The electrics of a grease pump sit in a housing that is open underneath. Design the part that closes it and comes off again when the board needs service.

Positions are from the pump's vertical axis, x across and y forward, on the housing's flat lower rim. The rim's outline is an arc of 99 mm radius in front, with straight sides at x ±99 back to y -128 and 20 mm corners there. A panel 88 mm wide bulges forward to y 100. The rim is 3.5 mm wide, 4 mm at the panel, with a boss of 8.3 mm diameter at each screw. Inside it the housing is open.

Eight 3.5 mm screws go up into the housing at (±62, 69.7), (±93.3, 0), (±93.3, -70) and (±60, -122.3).

Between the two lies a closed-cell foam gasket, 3 mm thick. It reaches 12 mm inward from the outline, and 4 mm at the panel. It seals when squeezed by 25 to 40%.

The joint must meet IP69K against pressure washers, at -20 to 60 °C. Yearly need: 2,000.

The seal decides this part. Foam squeezed by feel would be crushed at the screws, so a pad 2 mm high stands round each screw hole and meets the housing. The 3 mm gasket is then always squeezed to 2 mm, or 33%, however hard the screws are tightened.

A wash jet pushes the foam inward. A fence 1.7 mm thick and 3 mm high follows the gasket's inner edge and backs it.

Between screws a flat plate would bow away from the foam. I therefore sink the middle 6 mm into a shallow dish and cross it with four ribs, 5 mm high and 40 mm apart. This stiffens the cover while its walls stay near 3 mm and cool evenly.

It is injection moulded in PA6-GF30, which is stiff and doesn't rust. Pads, fence and ribs come out of the mould with it. The holes are 3.8 mm, so the screws pass freely.

The part in build123d (millimetres):

```python
"""Bottom cover. z = 0 is the face that the gasket lies on, 2 mm below the housing's rim."""

from math import radians, sqrt, tan
from build123d import *

X = Vector(1, 0, 0)
Z = Vector(0, 0, 1)
ADD, CUT = Mode.ADD, Mode.SUBTRACT
WALL = 4
DRAFT = 1
BODY_R, BODY_BACK, PLINTH = 93, 122, 6
COVER_SCREWS = [(s * x, y) for x, y in ((62, 69.7), (93.3, 0), (93.3, -70), (60, -122.3)) for s in (-1, 1)]
GASKET, GASKET_GAP, COVER_T, COVER_H, PAD_D = 3, 2, 3, 9, 5.8
PANEL_Y = 100
PANEL_HALF = 44


def outline(points, plane=Plane.XY):
    """A closed face; a third number rounds that corner."""
    face = Face(Wire.make_polygon([p[:2] for p in points]))
    for x, y, *radius in points:
        if radius:
            face = face.fillet_2d(radius[0], [face.vertices().sort_by_distance((x, y, 0))[0]])
    return plane * face


def revolved(points):
    return Solid.revolve(outline(points, Plane.XZ), 360, Axis.Z)


def turn(points, plane=Plane.XY, mode=ADD):
    """Revolves (r, z) points about the z of a plane, or of each plane in a list."""
    add([p * revolved(points) for p in (plane if isinstance(plane, list) else [plane])], mode=mode)


def upright(places):
    return [Plane((x, y, 0)) for x, y in places]


def rod(d, start, end, plane=Plane.XY, mode=ADD, draft=0):
    turn([(0, start), (d / 2, start), (d / 2 - abs(end - start) * tan(radians(draft)), end), (0, end)], plane, mode)


def prism(face, way, mode=ADD):
    add(Solid.extrude(face, way), mode=mode)


def plan(grow, z=0):
    """The housing's D-shaped plan, grown all round."""
    with BuildSketch() as sketch:
        Circle(BODY_R + grow)
        Rectangle(2 * (BODY_R + grow), BODY_BACK + grow, align=(Align.CENTER, Align.MAX))
        fillet(sketch.vertices().group_by(Axis.Y)[0], 14 + grow)
    return sketch.face().moved(Pos(Z=z))


def panel_plan(grow, z=0):
    half, front = PANEL_HALF + grow, PANEL_Y + grow
    return outline([(-half - 1.5, 60), (half + 1.5, 60), (half, front, 7 + grow), (-half, front, 7 + grow)], Plane.XY.offset(z))


def rim_plan(body=PLINTH, panel=0):
    return (plan(body) + panel_plan(panel)).faces()[0]


with BuildPart() as cover:
    prism(rim_plan(), -Z * COVER_T)
    prism(rim_plan(-6.3, -WALL - 0.5), Z * GASKET)  # a fence inside the gasket backs it against a wash jet
    prism(rim_plan(-8, -WALL - 2.2), Z * GASKET, CUT)
    loft([plan(-6, -COVER_T), plan(-7, -COVER_H)], ruled=True)
    loft([plan(-8.5, 0), plan(-10, COVER_T - COVER_H)], ruled=True, mode=CUT)
    for y in (-80, -40, 0, 40):
        half = sqrt((BODY_R - 8) ** 2 - max(y, 0) ** 2)
        prism(outline([(y - 1.1, COVER_T - COVER_H), (y + 1.1, COVER_T - COVER_H), (y + 0.9, -1), (y - 0.9, -1)], Plane.YZ.offset(-half)), X * 2 * half)
    rod(PAD_D, 0, GASKET_GAP, upright(COVER_SCREWS), draft=DRAFT)  # the screws clamp these pads, which set the gasket's squeeze
    rod(3.8, -COVER_T, GASKET_GAP, upright(COVER_SCREWS), CUT)

result = cover.part
```
